The wearer closes the socket with one hand, by pulling a strap through a ring and folding it back on itself.
- Strap: 25 mm wide, 1.5 mm thick; it must slide through freely.
- Anchor: a folded webbing tab, 25 mm wide and 1.2 mm thick, riveted to the socket. The ring swings in its fold, opposite the strap.
- Load: 30 N in each leg of the strap, 60 N on the ring.
- It lies against clothing and gets sweaty, so no sharp ends may be exposed.
- 50 a year.

Bent 304 wire resists sweat and needs no tooling. The ring is a rectangle of 2.5 mm wire, 26.5 by 14.5 mm inside, which leaves the strap 0.75 mm to each short side. The long side that it runs over is straight for only 22.6 mm, so the strap's edges ride 1.2 mm onto each corner and are lifted 0.4 mm there; soft webbing curls that much and still slides.

I leave the joint unwelded. The ends meet with a 0.1 mm gap in the middle of the long side that lies in the tab's fold, so the webbing covers them and the strap never runs over them.

An open ring has to carry the pull in bending. Each half takes 30 N, centred about 8.25 mm from the short side: 248 N·mm on a section of 1.53 mm³, or 161 MPa. Annealed 304 yields at about 205 MPa. The direct pull adds 6 MPa, and the corners, of 3.2 mm radius at the wire's centre, see more on their inside, so the ring is to be pull-tested.

The model, in CadQuery:

```python
"""Strap ring. Wire, bent to a rectangle; its ends meet in the tab's fold, on the Y axis."""

import cadquery as cq

RING_WIRE = 2.5
RING_L = 29
RING_W = 17
RING_R = 3.2
RING_GAP = 0.1

half = RING_L / 2
path = (
    cq.Workplane("XY")
    .moveTo(0, RING_GAP / 2)
    .lineTo(0, half - RING_R)
    .tangentArcPoint((RING_R, half), relative=False)
    .lineTo(RING_W - RING_R, half)
    .tangentArcPoint((RING_W, half - RING_R), relative=False)
    .lineTo(RING_W, -half + RING_R)
    .tangentArcPoint((RING_W - RING_R, -half), relative=False)
    .lineTo(RING_R, -half)
    .tangentArcPoint((0, -half + RING_R), relative=False)
    .lineTo(0, -RING_GAP / 2)
    .wire()
)
ring = (
    cq.Workplane("XZ", origin=(0, RING_GAP / 2, 0))
    .circle(RING_WIRE / 2)
    .sweep(path)
)

result = ring
```
